This finger presses push buttons for a switch pusher, with 10 N rated and 20 N at stall, sometimes on the pad's edge 3.8 mm off centre. Taking the finger's axis at the slider's underside as datum (mm), the slider has an I-shaped pocket from 1.85 in front to 1.15 behind, open in front and below: 9 wide and 6 high, with bars 2 high and a 4.2 waist, and two 1 mm wards on the floor of the upper bar beyond y ±3. A window 2.3 wide and 1.78 high under the pocket's top leads through to the slider's back, 2.35 behind the axis, with 1.4 free beyond. The finger must click in and let go at a hand pull of about 10 N; a soft pad with a 5.1 x 0.9 cavity and 3.5 neck goes on its end, its sole 9.6 down and the cavity 0.6 above that. 100,000 a year, indoors.

The click-in tongue decides the material: acetal springs back from strains that would mark ABS. The tongue is 0.9 mm thick and bends 0.35 mm about 3.5 mm from its root, a strain of 3 × 0.9 × 0.35 / (2 × 3.5²) = 3.9%. Slits free it at both sides, and 0.7 mm below gives it room. Its 60° ramp lets a firm pull release it.

The key fills the pocket with 0.08 mm of gap, and notches in its back clear the wards. Its I shape carries force both ways.

The stem is 3.6 mm thick. A 20 N push on the pad's edge bends it with 76 N mm, and with the thrust itself gives 76 / 4.58 + 20 / 10.2 = 19 MPa, well below acetal's yield. It ends in a 5.2 mm head, 0.9 mm thick, slightly larger than the pad's cavity so that the pad grips. The part is injection moulded, parted through the stem's axis.

CAD program (build123d, mm):

```python
"""Straight finger."""

from math import radians, tan
from build123d import *

FACE_X = 18.6
SLIDER_BACK_X = 14.4
KEY_W, KEY_H, KEY_BAR, KEY_WAIST, KEY_R = 9, 6, 2, 4.2, 0.4
KEY_DEPTH = 3
KEY_GAP = 0.08
WARD_Y, WARD_H = 3, 1  # steps in the pocket's floor, which keep out a key that is turned back to front
LATCH_W, LATCH_T, LATCH_SLIT, LATCH_ROOM, LATCH_TIP_X = 1.8, 0.9, 0.5, 0.7, 13.45
LATCH_BARB, LATCH_RAMP = 0.35, 60
FINGER_X = 16.75
STEM_D = 3.6
PAD_DROP = 9.6
TIP_D, TIP_T, PAD_SOLE = 5.2, 0.9, 0.6  # the head inside the pad
FIT = 0.1
FROM_TOP = (Align.CENTER, Align.CENTER, Align.MAX)
SIDES = (1, -1)


def patch(xs, ys, z):
    """A level rectangle between two x and two y."""
    with BuildSketch(Plane.XY.offset(z)) as outline:
        with Locations((sum(xs) / 2, sum(ys) / 2)):
            Rectangle(abs(xs[1] - xs[0]), abs(ys[1] - ys[0]))
    return outline.sketch


def disc(at, diameter, z):
    """A level circle."""
    with BuildSketch(Plane.XY.offset(z)) as outline:
        with Locations(at):
            Circle(diameter / 2)
    return outline.sketch


def figure(plane, points):
    """A polygon on a plane, drawn anticlockwise whichever way its corners are listed."""
    turning = sum(a[0] * b[1] - a[1] * b[0] for a, b in zip(points, points[1:] + points[:1]))
    with BuildSketch(plane) as outline:
        with BuildLine():
            Polyline(*(points if turning > 0 else points[::-1]), close=True)
        make_face()
    return outline.sketch


def key_outline(plane, gap=0):
    """The I-shaped pocket, or with a gap all round the key that goes into it."""
    wide, waist = KEY_W / 2 - gap, KEY_WAIST / 2 - gap
    foot, head = KEY_BAR - gap, KEY_H - KEY_BAR + gap
    right = [(wide, 0), (wide, foot), (waist, foot), (waist, head), (wide, head), (wide, KEY_H - gap)]
    with BuildSketch(plane) as outline:
        with BuildLine():
            Polyline(*right, *[(-y, z) for y, z in reversed(right)], close=True)
        make_face()
        fillet(outline.vertices().filter_by(lambda corner: corner.Y > 1), KEY_R)
    return outline.sketch


def latch_ramp():
    """Foot and crest of the ramp that lies against the slider's back, from the finger's axis."""
    run = 1 / tan(radians(LATCH_RAMP))
    return SLIDER_BACK_X - FINGER_X + KEY_GAP * run, SLIDER_BACK_X - FINGER_X - LATCH_BARB * run


def make_key():
    """The finger's key; the origin is on the finger's axis, under the key."""
    with BuildPart() as key:
        extrude(key_outline(Plane.YZ.offset(FACE_X - FINGER_X), KEY_GAP), -KEY_DEPTH)
        back = key.faces().sort_by(Axis.X)[0]
        chamfer(back.edges().filter_by(lambda edge: edge.center().Z > 0.1), 0.3)
        front = key.faces().sort_by(Axis.X)[-1]
        chamfer(front.edges().filter_by(lambda edge: edge.center().Z > 0.1), 0.1)
        # Notches in the back of its head for the slider's wards
        rear = FACE_X - FINGER_X - KEY_DEPTH
        for side in SIDES:
            extrude(patch((rear, rear + WARD_H + FIT), (side * (WARD_Y - 2 * FIT), side * KEY_W), KEY_H), -KEY_BAR, mode=Mode.SUBTRACT)
        # The tongue, freed by a slit at each side and a gap under it
        top, root, tip = KEY_H - KEY_GAP, FACE_X - FINGER_X - LATCH_T, LATCH_TIP_X - FINGER_X
        extrude(patch((tip, root), (-LATCH_W / 2 - LATCH_SLIT, LATCH_W / 2 + LATCH_SLIT), top), -LATCH_T - LATCH_ROOM, mode=Mode.SUBTRACT)
        foot, crest = latch_ramp()
        tongue = [(root, top), (foot, top), (crest, KEY_H + LATCH_BARB), (crest - 0.1, KEY_H + LATCH_BARB), (tip, top - 0.05), (tip, top - LATCH_T), (root, top - LATCH_T)]
        extrude(figure(Plane.XZ, tongue), LATCH_W / 2, both=True)
    return key.part


key = make_key()
with BuildPart() as finger:
    extrude(disc((0, 0), TIP_D, PAD_SOLE - PAD_DROP), TIP_T)
    fillet(finger.edges().filter_by(GeomType.CIRCLE), 0.25)
    Cylinder(STEM_D / 2, PAD_DROP - PAD_SOLE, align=FROM_TOP)
    add(key)

result = finger.part
```
